This part anchors the rear end of a finger's air bellows to the back of a rehabilitation glove. We need 100,000 a year.

Datum: the bellows' axis, 0.2 mm behind its folds; distances run back toward the wrist.
- The bellows' neck is 7.4 mm outside, with 1.6 mm of plain length between the 16.5 mm folds and an 8.4 mm bead.
- Behind it, a 7 mm silicone tube swells to 8.4 mm over a barb, and is back to 7 mm at 16.6 mm. Hold it there too.
- The cloth lies 9.25 mm below the axis and gives by 0.25 mm. A seam between two cloths runs beneath, and crosses under the axis 5 to 19 mm behind the datum, depending on the finger; the part must hold to both.

The bellows pushes back with up to 24 N and pulls forward with up to 15 N. The neck arrives with the barb's fitting and the rest of the chain already joined to it, so it can't be threaded through a closed hole. The tube is pushed on afterwards, from behind. Fix it to the cloth from above.

The neck must enter from the side, so the clip is an open frame with a slot in its front wall; the rear wall has one for the tube. PA6 suits the snap, and the open sides let a mould form the window as it parts sideways, with 0.6° of draft.

The front wall is 1.3 mm thick, to fit the 1.6 mm between fold and bead. Its 7.2 mm seat has a 6.8 mm mouth, so the 7.4 mm neck snaps in and stays. The rear seat is 6.8 mm and grips the 7 mm tube. A length of 19 mm puts the rear wall at 17.7 to 19 mm, behind the swelling.

The foot is 1.1 mm thick, which leaves 0.15 mm under the folds, and runs 4 mm past the frame at each end. Each end has four 1.4 mm stitch holes, clear of the frame for the needle, one row for each cloth. Eight holes share 24 N at 3 N each. That push acts 9.5 mm above the sole, so it also lifts the front row, 25 mm ahead of the foot's rear end, with 24 × 9.5 / 25 = 9.1 N, or 2.3 N a hole; together that makes 3.8 N a hole. The front row's thread passes under the folds, and the 0.15 mm there is too little for a 0.3 mm thread: on a plain foot the folds would rub on it at every stroke. So it lies in a groove in the foot's top along that row, 1.4 mm wide and 0.4 mm deep, which leaves 0.25 mm between thread and folds. The groove runs out at both sides, so that the mould forms it as it parts. The foot under it is 0.7 mm thick in the middle and 0.5 mm at the sides; the front row's 9.1 N, at most 1.4 mm from the groove's rear edge, bends it at some 13 MPa, which PA6 bears easily. The sole lies 9.5 mm under the axis, which presses it 0.25 mm into the cloth.

CAD program (build123d, mm):

```python
"""Base clip. The origin is on the bellows' axis, half way along the clip and 9.5 mm behind the datum; +y points to the bellows, +z away from the cloth."""

from build123d import *

DRAFT = 0.6
CLIP_TOP, CLIP_SOLE, CLIP_WALL = 8, 9.5, 1.3  # top and sole count from the bellows' axis
BASE_LENGTH, BASE_WIDTH = 19, 15.5
CLIP_CORNER_R, CLIP_EDGE_R, CLIP_INSIDE_R = 1.2, 0.8, 0.5
CLIP_SEAM = (0.4, 0.1)  # the line across a clip's top: width, height
FOOT_THICK, FOOT_REACH, FOOT_SIDE = 1.1, 4, 1
EYE_D = 1.4
EYE_PITCH = 3.4
EYE_COUNT = 4
THREAD_GROOVE = (0.4, 0.15)  # keeps the front row's thread off the folds, and is as wide as the holes: depth, inside radius
NECK_SEAT = 7.2  # for the neck, which is 7.4 with the barb's fitting in it
SLOT_CATCH, SLOT_THROAT, SLOT_LEAD, TUBE_SEAT = 0.2, 2, 1.5, 6.8


def mouth_outline(half, reach, wide):
    """A throat that opens into a lead-in toward +x."""
    return [(0, -half), (SLOT_THROAT, -half), (reach, -wide), (reach, wide), (SLOT_THROAT, half), (0, half)]


def neck_slots(rear_seat=NECK_SEAT):
    """A seat in each end wall, for the bellows' neck in front and the tube behind, with a narrower mouth and a lead-in toward +x."""
    with BuildPart() as slots:
        for seat, reach in ((NECK_SEAT, -BASE_LENGTH), (rear_seat, BASE_LENGTH)):
            mouth = seat / 2 - SLOT_CATCH
            with BuildSketch(Plane.XZ):
                Circle(seat / 2)
                Polygon(*mouth_outline(mouth, BASE_WIDTH, mouth + SLOT_LEAD), align=None)
            extrude(amount=reach)
    return slots.part


def clip_frame(length, width):
    """An open frame on a foot, whose thin ends take the stitches."""
    with BuildPart() as frame:
        with BuildSketch(Plane.YZ) as side:
            with Locations((0, CLIP_TOP)):
                Rectangle(length, CLIP_TOP + CLIP_SOLE - 0.3, align=(Align.CENTER, Align.MAX))
            fillet(side.vertices().group_by(Axis.Y)[-1], CLIP_CORNER_R)
        extrude(amount=width / 2, both=True, taper=DRAFT)
        fillet([e for f in frame.faces().filter_by(Axis.X) for e in f.edges() if e.center().Z > 1 - CLIP_SOLE], CLIP_EDGE_R)
        with BuildSketch(Plane.YZ):
            with Locations((0, -CLIP_SOLE)):
                Rectangle(length + 2 * FOOT_REACH, FOOT_THICK, align=(Align.CENTER, Align.MIN))
        extrude(amount=width / 2 + FOOT_SIDE, both=True, taper=DRAFT)
        with BuildSketch(Plane.YZ):
            with Locations((0, (CLIP_TOP - CLIP_SOLE) / 2)):
                RectangleRounded(length - 2 * CLIP_WALL, CLIP_TOP + CLIP_SOLE - 2 * CLIP_WALL, CLIP_INSIDE_R)
        extrude(amount=width / 2 + 0.1, both=True, taper=-DRAFT, mode=Mode.SUBTRACT)
        with Locations((0, 0, CLIP_TOP)):
            Box(width - 3 * CLIP_EDGE_R, CLIP_SEAM[0], 2 * CLIP_SEAM[1])
    return frame.part


def stitch_eyes(rows):
    """Rows of holes through a foot, clear of the frame, so that a needle reaches them from above."""
    with BuildPart() as eyes:
        with BuildSketch(Plane.XY.offset(FOOT_THICK + 0.5 - CLIP_SOLE)), Locations(*[(0, y) for y in rows]), GridLocations(EYE_PITCH, 0, EYE_COUNT, 1):
            Circle(EYE_D / 2)
        extrude(amount=-4 * CLIP_SOLE)
    return eyes.part


def foot_eyes(length):
    return stitch_eyes([way * (length + FOOT_REACH) / 2 for way in (-1, 1)])


frame = clip_frame(BASE_LENGTH, BASE_WIDTH)
eyes = foot_eyes(BASE_LENGTH)
rear_seat = TUBE_SEAT

with BuildPart() as clip:
    add(frame)
    add(neck_slots(rear_seat), mode=Mode.SUBTRACT)
    add(eyes, mode=Mode.SUBTRACT)
    # The groove for the front row's thread widens toward both sides, where it runs out
    with BuildSketch(Plane.YZ):
        with Locations(((BASE_LENGTH + FOOT_REACH) / 2, FOOT_THICK - THREAD_GROOVE[0] - CLIP_SOLE)):
            RectangleRounded(EYE_D, FOOT_THICK, THREAD_GROOVE[1], align=(Align.CENTER, Align.MIN))
    extrude(amount=BASE_WIDTH / 2 + FOOT_SIDE + 0.1, both=True, taper=-DRAFT, mode=Mode.SUBTRACT)

result = clip.part
```
